- Carries a hand-turned shutter spindle through the middle of a vacuum chamber's lid.
- Datum: spindle axis on the lid's vacuum side, z toward the room, mm.
- Lid: 10 thick, hole 20.2. Covers leave a circle of 46 free on top.
- Fixing from the vacuum side: lock nut M20 × 1.5, 5 thick. Seal on the lid's top: O-ring 28 × 2.
- Spindle: 6 across, with a journal of 8 for a 608 ball bearing (22 × 7), pressed in from the room side.
- Shaft seal, put in from the vacuum side: two O-rings 6 × 2 with a spacer and a snap-in bush, 13.4 deep in a 9 bore; groove 9.7 from 2.6 to 4.6 deep.
- Air pushes the spindle inward with 2.9 N; the shutter hangs 31 below the lid.
- No trapped air on the vacuum side. 40 a year.

A shutter hanging 31 mm below the lid needs its two bearings well apart. I put the ball bearing at the very top and the seal's bush at the very bottom. The hub reaches from z 29 to −8, so their middles stand 29.5 mm apart.

It is turned from 304. The head is 38 mm across, enough to cover the O-ring's groove, which ends at 33.3 mm, and still inside the covers' circle. The stem is 20 mm, threaded for the nut, and runs 3 mm beyond it.

The bearing's seat is 8 mm deep and leaves the 7 mm bearing 1 mm below the top. It is bored 0.015 mm under size for a press fit. Below it an 18 mm relief lets the shoulder touch only the outer ring, so the inner one turns free.

The gap between stem and lid would hold air behind the nut. One flat, 1 mm deep along the thread and up to z 5, vents it to the chamber. Between seal and bearing the bore is 6.5 mm, clear of the spindle.

CAD program (CadQuery, mm):

```python
"""Spindle hub."""

from math import radians, tan
import cadquery as cq

GROOVE = {1.5: (2, 1.15), 2: (2.65, 1.5)}  # O-ring cord: width and depth of its face groove
PORT_SEAL = 28
SHAFT_D, SEAL_BORE, SEAL_ROOM, SEAL_SPACER, BUSH_L = 6, 9, 2.7, 2, 6
BEARING_608 = (8, 22, 7)
BEARING_PRESS = 0.015
BARB = 0.3
BARB_NECK = 2.65
BARB_GROOVE = 2
SEAL_DEPTH = BUSH_L + 2 * SEAL_ROOM + SEAL_SPACER
LID_T = 10
HUB_D, HUB_H, HUB_STEM, HUB_END = 38, 19, 20, -8
HUB_SEAT = LID_T + HUB_H - 8


def disc(diameter, low, high):
    return cq.Workplane("XY", origin=(0, 0, low)).circle(diameter / 2).extrude(high - low)


def lead_in(diameter, z, into, width=0.4, angle=45):
    """A chamfer at the mouth of a bore."""
    r, depth = diameter / 2, round(width / tan(radians(angle)), 1)
    return (
        cq.Workplane("XZ")
        .polyline([(0, z), (r + width, z), (r, z + into * depth), (0, z + into * depth)])
        .close()
        .revolve(360, (0, 0), (0, 1))
    )


def seal_groove(inside, cord, z):
    width, depth = GROOVE[cord]
    r = inside / 2
    return cq.Workplane("XY", origin=(0, 0, z)).circle(r + width).circle(r).extrude(depth)


def seal_bore(mouth):
    """Takes two O-rings, their spacer and the bush that keeps them in."""
    barb = mouth + BARB_NECK - 0.05
    return (
        disc(SEAL_BORE, mouth, mouth + SEAL_DEPTH)
        .union(disc(SEAL_BORE + 2 * BARB + 0.1, barb, barb + BARB_GROOVE))
        .union(lead_in(SEAL_BORE, mouth, 1, 0.5, 20))
    )


def bearing_seat(bearing, mouth, floor):
    """Its shoulder touches the outer ring only."""
    inside, outside, _ = bearing
    return (
        disc(outside - BEARING_PRESS, floor, mouth)
        .union(disc(round((inside + 2.5 * outside) / 3.5), floor - 1, floor))
        .union(lead_in(outside - BEARING_PRESS, mouth, -1, 0.3, 30))
    )


top = LID_T + HUB_H

# vents the lid's hole past the nut
flat = cq.Workplane("XY", origin=(0, HUB_STEM / 2 - 1 + 5, HUB_END)).box(
    60, 10, LID_T / 2 - HUB_END, centered=(True, True, False)
)

hub = (
    disc(HUB_STEM, HUB_END, LID_T)
    .edges("<Z")
    .chamfer(1.1)
    .cut(flat)
    .union(disc(HUB_D, LID_T, top).edges(">Z").chamfer(0.6))
    .cut(seal_groove(PORT_SEAL, 2, LID_T))
    .cut(disc(SHAFT_D + 0.5, HUB_END, top))
    .cut(seal_bore(HUB_END))
    .cut(bearing_seat(BEARING_608, top, HUB_SEAT))
)

result = hub
```
